Something has to keep the balls of a slewing bearing from rubbing on each other. There are 60 steel balls of 32 mm on a 635 mm pitch circle, with one of these between each two, so we need 30,000 a year.

The balls run in a closed track of about 32 mm bore, split by a 3 mm gap, in grease, at −25 to +50 °C. Balls and separators enter by turns through a 34 mm hole, and with the whole row pushed together a gap of 16 mm must open for the last ball. The balls carry the load; the separators only get pushed along, slowly, at 2.5 rpm of the ring.

At 30,000 a year and with hardly any load, this is a moulded part. PA6 slides well on greased steel and stays tough in the cold.

Neighbouring balls sit 33.23 mm apart along the chord. Taking 16 mm out of the row leaves 0.27 mm less for each, and that sets the thickness: about 2.6 mm of plastic between the balls at the edge of the middle hole.

Each end is a cup of the ball's own 16 mm radius, 26 mm across at its mouth, so the spacer stays centred on the balls. The outside is 29 mm, clear of the track. It narrows to a waist of about 16 mm, which saves plastic and leaves room for grease. A 10 mm hole runs through. The mould's halves form the waist, and a slide from each end forms a cup.

The part in OpenSCAD (millimetres):

```openscad
// Spacer.

$fn = 96;

EDGE = 1;  // radius of the inner corner at the waist
RACE_R = 317.5;
BALL_D = 32;
BALLS = 60;  // three of them are unloaded as they pass the plug that closes the 34 mm loading hole
BALL_STEP = 360 / BALLS;
ROW_PLAY = 16;  // the gap that opens when the row is pushed together, for the last ball to go in
SPACER_R = 14.5;
SPACER_CUP_R = 13;
SPACER_WAIST_R = 7.5;
SPACER_RIM = 2;
SPACER_HOLE_D = 10;

// Waisted, with a cup for the ball at each end
reach = RACE_R * sin(BALL_STEP / 2) - ROW_PLAY / (2 * BALLS);
cup = BALL_D / 2;
end = reach - sqrt(pow(cup, 2) - pow(SPACER_CUP_R, 2));

module spacer() {
    rotate_extrude()
        difference() {
            // rounds the inner corner at the waist
            offset(r = -EDGE) offset(delta = EDGE)
                polygon([
                    [SPACER_HOLE_D / 2, -end],
                    [SPACER_R, -end],
                    [SPACER_R, SPACER_RIM - end],
                    [SPACER_WAIST_R, 0],
                    [SPACER_R, end - SPACER_RIM],
                    [SPACER_R, end],
                    [SPACER_HOLE_D / 2, end]
                ]);
            for (y = [-reach, reach])
                translate([0, y]) circle(r = cup);
        }
}

spacer();
```
